The service opening in a robot's elbow needs a cover, 200 a year. The housing has a flat oval seat, 176 × 84 mm with round ends, sunk into its rounded side. In the seat is an opening of 154 × 62.

Measured from the oval's centre, with x along it, there are six M3 threads at (±46, ±36.5) and (±82.5, 0). Between cover and seat lies a soft gasket that works at 1.4 mm. The housing's own surface would bulge to 15 mm above the seat here; the cover should carry that surface on without a step that catches syrup.

It bears no load but knocks from event crews and the nightly hose. It comes off for each service, so its screws must not work loose or crush it.

The bulging surface rules out a flat plate, and milling it from solid would cost more than a simple mould spreads over the years. I mould it in ABS in a two-plate tool and paint it with the housing.

The outside is cut from the same surface as the housing. The rim is 0.5 mm smaller all round than the seat, 175 × 83 mm, which takes up casting and moulding errors at the edge. The wall is 2.5 mm, and rim and screw wells have 1.5 degrees of draft so that the part leaves the tool.

Screws straight on ABS would lose their grip as the plastic creeps. Each hole is 4.2 mm, for a steel sleeve 4 mm long that stands on the housing and takes the screw's force. The sleeve also sets the gasket's 1.4 mm. The heads sit in wells with 1.7 mm walls, which thin to 1.3 mm beside the rim; where the cover is low, three heads still stand proud, by up to 2.2 mm at their outer edge.

Moulded to size, the screw holes could miss their threads. A screw has only 0.1 mm of play all round in its sleeve's 3.2 mm bore, and ABS shrinks by 0.4 to 0.7%, which can put the end holes, 82.5 mm from the centre, 0.12 mm off before the threads add their own error. So I have the holes moulded at 3.8 mm and drilled to 4.2 mm in a jig with the housing's hole pattern. The drill takes 0.2 mm all round, which is enough to cut the 0.12 mm away. The model shows the holes as drilled.

CAD program (CadQuery, mm):

```python
"""Elbow cover."""

import math
import cadquery as cq

CAP_HEAD = {3: (5.5, 2.5), 4: (7, 3), 5: (8.5, 4)}  # ISO 4762: head, key
FOAM_GAP = 1.4
LIMITER = {3: (4.2, 3.2), 4: (5.5, 4.3)}  # steel sleeves in the plastic covers, which take the screws' force
COVER_DRAFT, WELL_WALL = 1.5, 1.6
COVER_WALL, COVER_SEAT, COVER_PLAY = 2.5, 4, 0.5  # the screw heads bear COVER_SEAT above the casting
COLUMN_R = 96
ELBOW_ROWS = [(-72, 63, 72, 2.4), (20, 63, 72, 2.6), (80, 61, 66, 2.6), (150, 58, 58, 2.2), (200, 56, 56, 2), (217, 56, 56, 2)]
ELBOW_COVER_Y = 48
ELBOW_COVER_SPAN = 92
ELBOW_COVER_R = 42
ELBOW_WINDOW_R = 31


def polar(r, angle):
    return r * math.cos(math.radians(angle)), r * math.sin(math.radians(angle))


ELBOW_FACE = cq.Location(cq.Plane((ELBOW_COVER_SPAN / 2, -ELBOW_COVER_Y, 0), (1, 0, 0), (0, -1, 0)))


def cross_section(x, half, high, n, slope):
    """The outline at x; n is 2 for an ellipse and 4 for a full one. Both halves lean in from z = 0 by slope, the draft."""
    edges, turns = [], [k * math.pi / 400 for k in range(401)]
    for top in (high, -high):
        lean = min(slope * high, 0.6 * half) * min(n - 2, 1)
        rise = [abs(math.sin(t)) ** (2 / n) if 0 < k < 400 else 0 for k, t in enumerate(turns)]
        fine = [cq.Vector(x, (half - lean * r) * math.copysign(abs(math.cos(t)) ** (2 / n), math.cos(t)), top * r) for t, r in zip(turns, rise)]
        run = [0]
        for a, b in zip(fine, fine[1:]):
            run.append(run[-1] + (b - a).Length)
        spots = [(sum(length <= s for length in run) - 1, s) for s in (run[-1] * k / 12 for k in range(1, 12))]
        points = [fine[0], *(fine[i] + (fine[i + 1] - fine[i]) * ((s - run[i]) / (run[i + 1] - run[i])) for i, s in spots), fine[-1]]
        ways = [cq.Vector(0, -lean, side * top).normalized() * (run[-1] / 12) for side in (1, -1)]
        edges.append(cq.Edge.makeSpline(points, tangents=ways, parameters=list(range(13)), scale=False))
    return cq.Wire.assembleEdges(edges)


def closing_rows(row, depth):
    """Rows that close an end over depth with a dome."""
    x, half, high, n = row
    return [(x + depth * (1 - math.sqrt(1 - f * f)), half * f, high * f, n)
            for f in (0.12, 0.2, 0.3, 0.4, 0.5, 0.6, 0.7, 0.8, 0.87, 0.93, 0.97, 0.99, 1)]


def even_rows(rows):
    """Rows at even steps, on curves that pass through the given ones and never overshoot them."""
    steps = [math.hypot(b[0] - a[0], max(abs(b[1] - a[1]), abs(b[2] - a[2]))) for a, b in zip(rows, rows[1:])]
    rates = [[(v - u) / h for u, v in zip(a, b)] for a, b, h in zip(rows, rows[1:], steps)]
    slopes = [rates[0], *([2 * p * q / (p + q) if p * q > 0 else 0 for p, q in zip(a, b)] for a, b in zip(rates, rates[1:])), rates[-1]]
    out, count = [], min(max(round(sum(steps) / 12), 20), 40)
    for i in range(count):
        s, k = i * sum(steps) / (count - 1), 0
        while k < len(steps) - 1 and s > steps[k]:
            s, k = s - steps[k], k + 1
        t, h = s / steps[k], steps[k]
        out.append([(1 + 2 * t) * (1 - t) ** 2 * a + t * (1 - t) ** 2 * h * p + t * t * (3 - 2 * t) * b + t * t * (t - 1) * h * q
                    for a, b, p, q in zip(rows[k], rows[k + 1], slopes[k], slopes[k + 1])])
    return out


def sculpted(rows, depth, draft=1.5):
    """A smooth solid along x, whose start is closed over depth."""
    slope = math.tan(math.radians(draft))
    return cq.Solid.makeLoft([cross_section(*row, slope) for row in even_rows([*closing_rows(rows[0], depth), *rows[1:]])])


ELBOW_SPOTS = [(side * ELBOW_COVER_SPAN / 2 + side * x, side * y) for side in (1, -1)
               for x, y in (polar((ELBOW_COVER_R + ELBOW_WINDOW_R) / 2, angle) for angle in (-90, 0, 90))]


def elbow_nacelle(inset=0):
    rows = [(x + inset * (x < 0), half - inset, high - inset, n) for x, half, high, n in ELBOW_ROWS]
    return sculpted(rows, rows[0][2])


m = 3

lean, high = math.tan(math.radians(COVER_DRAFT)), COLUMN_R / 2
well = CAP_HEAD[m][0] / 2 + COVER_PLAY


def shell(inset, foot):
    r = ELBOW_COVER_R - COVER_PLAY - inset
    column = (
        cq.Workplane("XY", origin=(0, 0, foot))
        .slot2D(ELBOW_COVER_SPAN + 2 * r, 2 * r)
        .extrude(COLUMN_R, taper=COVER_DRAFT)
    )
    return cq.Workplane(obj=elbow_nacelle(inset).moved(ELBOW_FACE.inverse)).intersect(column)


def wells(r, foot):
    cone = cq.Solid.makeCone(r, r + lean * high, high)
    return cq.Workplane("XY", origin=(0, 0, foot)).pushPoints(ELBOW_SPOTS).eachpoint(cone)


hollow = shell(COVER_WALL, 0).cut(wells(well + WELL_WALL, 0))
cover = shell(0, FOAM_GAP).cut(hollow).cut(wells(well, COVER_SEAT))

# moulded at 3.8, then drilled to this size in a jig
sleeves = cq.Workplane("XY").pushPoints(ELBOW_SPOTS).circle(LIMITER[m][0] / 2).extrude(COVER_SEAT)

result = cover.cut(sleeves)
```
